- Second reduction in a small toy gearbox: driven at 3:1, and driving the next gear at 3.2:1.
- Datum: the lower boss face on this gear's fixed 2 mm steel pin. The upper boss face is at z = 6.4.
- Driver: acetal pinion, 10 teeth, module 0.5, 20°, profile shift +0.3. Centres 10 mm, teeth from z = 3.55 to 6.75. A 15 mm disc sits on top of it.
- Driven: acetal gear, 32 teeth, same module, profile shift −0.3. Centres 10.5 mm, teeth from z = 0.35 to 3.35. Its hub, 4.8 mm across, continues up past z = 6.4.
- Speed about 1,170 rpm. Torque 4.4 mN m running, 16 mN m stalled.
- Greased once, closed case.
- 60,000 a year.

The centres settle the teeth: 10 mm at module 0.5 leaves 30 for the wheel, and 10.5 mm leaves 10 for the pinion. Both neighbours are acetal, so I mould this one in PA6. Unlike plastics wear each other less.

Wheel and pinion are one piece, so no joint carries the torque. At stall the pinion's teeth see 16 / 2.5 = 6.4 N over 3 mm of face.

Profile shifts of +0.3 on the pinion and −0.3 on the wheel match the neighbours at standard centres, and thicken the small pinion's roots. About 1 mm of plastic remains between those roots and the bore.

The pinion is 3.7 mm long and covers the whole driven face. The wheel is 2.3 mm wide and starts 0.5 mm above the driven gear. Its 15.7 mm tip circle clears that gear's hub by about 0.3 mm. The bore is 2.12 mm, and end play is 0.4 mm.

CAD program (CadQuery, mm):

```python
"""Middle gear.

Heights are from the floor that the toy stands on. The brief's datum, the lower boss face, is at z = 36.65 here, and the gear is drawn 0.15 above it.
"""

import math
import cadquery as cq

PIN_FREE = 2.12
MODULE, SHIFT, THINNING = 0.5, 0.3, 0.06
Z_PINION = 10
Z_MIDDLE = 30
LEVEL_1 = 37
LEVEL_2 = 40.5
LEVEL_3 = 43.4


def tan(angle):
    return math.tan(math.radians(angle))


def polar(r, angle):
    return r * math.cos(math.radians(angle)), r * math.sin(math.radians(angle))


def bore(z0, z1, d, lead=0.3):
    """A plain hole from its mouth at z0, with a lead-in."""
    r = d / 2
    profile = [(0, z0), (r + lead * tan(40), z0), (r, z0 + lead), (r, z1), (0, z1)]
    return cq.Workplane("XZ").polyline(profile).close().revolve(360, (0, 0), (0, 1))


def involute(angle):
    return math.tan(angle) - angle


def half_tooth(teeth, shift, r, module=MODULE):
    """Half the angle, in degrees, that a 20 degree involute tooth takes at radius r."""
    pitch_r, pressure = module * teeth / 2, math.radians(20)
    thick = module * (math.pi / 2 + 2 * shift * math.tan(pressure)) - THINNING
    return math.degrees(thick / (2 * pitch_r) + involute(pressure) - involute(math.acos(min(1, pitch_r * math.cos(pressure) / r))))


def toothed(z, flank_points, root_r, teeth, first):
    """A gear's outline at height z. flank_points: radius and half angle at the foot, middle and tip of a flank."""
    (foot_r, foot), (mid_r, mid), (tip_r, tip) = flank_points
    outline = cq.Workplane("XY", origin=(0, 0, z)).moveTo(*polar(foot_r, first - foot))
    for a in (first + k * 360 / teeth for k in range(teeth)):
        b, gap = a + 360 / teeth, 180 / teeth - foot
        outline = (
            outline.threePointArc(polar(mid_r, a - mid), polar(tip_r, a - tip))
            .lineTo(*polar(tip_r, a + tip))
            .threePointArc(polar(mid_r, a + mid), polar(foot_r, a + foot))
            .threePointArc(polar(root_r, a + foot + gap), polar(foot_r, b - foot))
        )
    return outline.close()


def spur(teeth, shift, z0, z1, first=0):
    """Involute teeth with round roots; the first tooth points to that angle."""
    pitch_r = MODULE * teeth / 2
    tip_r, root_r = pitch_r + MODULE * (1 + shift), pitch_r - MODULE * (1.25 - shift)
    foot_r = max(root_r + 0.25 * MODULE, polar(pitch_r, 20)[0] - 0.2 * MODULE)
    radii = (foot_r, (foot_r + tip_r) / 2, tip_r)
    return toothed(z0, [(r, half_tooth(teeth, shift, r)) for r in radii], root_r, teeth, first).extrude(z1 - z0)


result = (
    spur(Z_PINION, SHIFT, LEVEL_1 - 0.2, LEVEL_2, 180 / Z_PINION)
    .union(spur(Z_MIDDLE, -SHIFT, LEVEL_2, LEVEL_3 - 0.6))
    .cut(bore(LEVEL_1 - 0.2, LEVEL_3, PIN_FREE, 0.2))
)
```
